An arm's "up" switch has to hang well below the carriage that the arm slides in. Your part holds it there. Measure u sideways from the arm's middle and z from the top of the beams that the carriage rides on. The carriage's upright plate is 12.7 mm thick and ends at z = -58. It has two 4.5 mm holes at u = -27, z = -20 and -48, with screws from the far side. Behind the plate is only 6.3 mm of space before a fixed beam, down to z = -80. The switch weighs 25 g and is 18 mm wide. Its back is level with the plate's rear face, and its M3 holes are at u = -24, z = -165 and -175. It reads a flag across 1.5 mm. A striker on the arm passes at u = -13. Acceleration reaches 9 m/s2. One carriage uses the part turned half round. We build 400 a year.

The 6.3 mm slot behind the plate decides the thickness: a 4.76 mm strip leaves about 1.5 mm to the beam. No screw head or nut fits in there, so the strap carries the M4 threads itself, nearly seven turns, and the screws come through the plate.

It is a plain strip, 19 mm wide and 185 long, laser cut from C45. Its inner edge is at u = -17.5, which keeps it 4.5 mm from the passing striker. Two M3 threads near the lower end hold the switch.

The strip hangs about 140 mm below the plate. With I = 171 mm4, its own mass and the switch's bend it roughly 0.01 mm at 9 m/s2, nothing against a 1.5 mm gap. All threads go right through a flat part, so it works either way round and serves both carriages. It is powder coated.

The model, in CadQuery:

```python
"""Switch strap."""

import cadquery as cq

CAP_T = 4.76
SWITCH_HOLES = (22, 32)
UP_SWITCH_U, UP_SWITCH_Z, UP_STRAP_U, UP_STRAP_W, UP_STRAP_SCREW_Z = -24, -197, -27, 19, (-48, -20)

strap_top = UP_STRAP_SCREW_Z[1] + 8

strap = (
    cq.Workplane("XZ")
    .center(UP_STRAP_U, (UP_SWITCH_Z + strap_top) / 2)
    .rect(UP_STRAP_W, strap_top - UP_SWITCH_Z)
    .extrude(CAP_T / 2, both=True)
    .edges("|Y")
    .fillet(3)
    .faces("<Y")
    .workplane(origin=(0, 0, 0))
    .pushPoints([(UP_STRAP_U, z) for z in UP_STRAP_SCREW_Z])
    .hole(4)
    .pushPoints([(UP_SWITCH_U, UP_SWITCH_Z + s) for s in SWITCH_HOLES])
    .hole(3)
)

result = strap
```
